- Closes the upper end of a cryopump's vacuum vessel and carries its neck and ports.
- Datum: centre of the outer face.
- Shell below: rolled tube, 290 mm outside, 286 mm bore, true to a few tenths.
- Neck on the axis: rolled tube, 98 mm outside, 94 mm bore, to be left clear.
- Two port stubs with 24.9 mm roots, 125 mm from the axis, at 90° and 270°.
- Two port stubs with 17.9 mm roots, 125 mm from the axis, at 0° and 180°.
- Four 14 mm bosses stand on the outer face, on a 260 mm circle from 45°.
- Load: atmosphere, 0.1 MPa inward.
- All joints are permanent and tight to 1e-9 mbar; parts should locate themselves without jigs.
- 300 a year.

The plate must stay stiff under 6.6 kN of air pressure and hold every tube in place for welding. I turn it from stainless 304, 12 mm thick. As a plain plate it sees 1.24 × 0.1 × (143/12)² = 18 MPa, and about twice that round the neck hole. At 6 mm the stress would be four times as high.

A 285.4 mm spigot drops into the shell, and a 5 mm rim rests on the shell's end. The 0.6 mm play accepts a rolled tube that is not quite round. The neck stands in a 98.6 mm counterbore, 8 mm deep, on a 4 mm ledge whose 94 mm bore runs flush with the tube.

The port holes are 25 and 18 mm, 0.1 mm over their stubs' roots, so the stubs stand square in the full plate thickness. On a flat face only a jig would place the four bosses, so each has a recess, 14.1 mm wide and 0.5 mm deep, on the 260 mm circle from 45°; the bosses stand 0.5 mm lower for it. The outer edge has a 3 mm chamfer. Electropolishing follows welding.

CAD program (FreeCAD, mm):

```python
"""Base plate."""

from math import cos, radians, sin
import FreeCAD as App
import Part
from FreeCAD import Vector


def polar(r, *angles):
    return [Vector(r * cos(radians(a)), r * sin(radians(a)), 0) for a in angles]


ROLLED_PLAY = 0.6
SHELL_D = 290
WALL = 2
WELD_STEP = 4
BASE_T, BASE_RIM = 12, 5
NECK_D = 98
NECK_BORE = NECK_D - 2 * WALL
PORT_R = 125
KF_PORTS, SMALL_PORTS = polar(PORT_R, 270, 90), polar(PORT_R, 0, 180)
KF_HOLE = 25
PORT_HOLE = 18
BOSSES = polar(130, 45, 135, 225, 315)
BOSS_SEAT, BOSS_SINK = 14.1, 0.5  # places the 14 mm bosses for welding
CENTRE = Vector(0, 0, 0)


def disc(d, z0, z1, at=CENTRE):
    return Part.makeCylinder(d / 2, z1 - z0, at + Vector(0, 0, z0))


plate = disc(SHELL_D, -BASE_RIM, 0)
top_edge = [e for e in plate.Edges if abs(e.CenterOfMass.z) < 0.001]
plate = plate.makeChamfer(3, top_edge)
plate = plate.fuse(disc(SHELL_D - 2 * WALL - ROLLED_PLAY, -BASE_T, -BASE_RIM)).removeSplitter()
plate = plate.cut(disc(NECK_BORE, -BASE_T, 0))
plate = plate.cut(disc(NECK_D + ROLLED_PLAY, WELD_STEP - BASE_T, 0))
for p in KF_PORTS:
    plate = plate.cut(disc(KF_HOLE, -BASE_T, 0, p))
for p in SMALL_PORTS:
    plate = plate.cut(disc(PORT_HOLE, -BASE_T, 0, p))
for p in BOSSES:
    plate = plate.cut(disc(BOSS_SEAT, -BOSS_SINK, 0, p))

result = plate
Part.show(result)
```
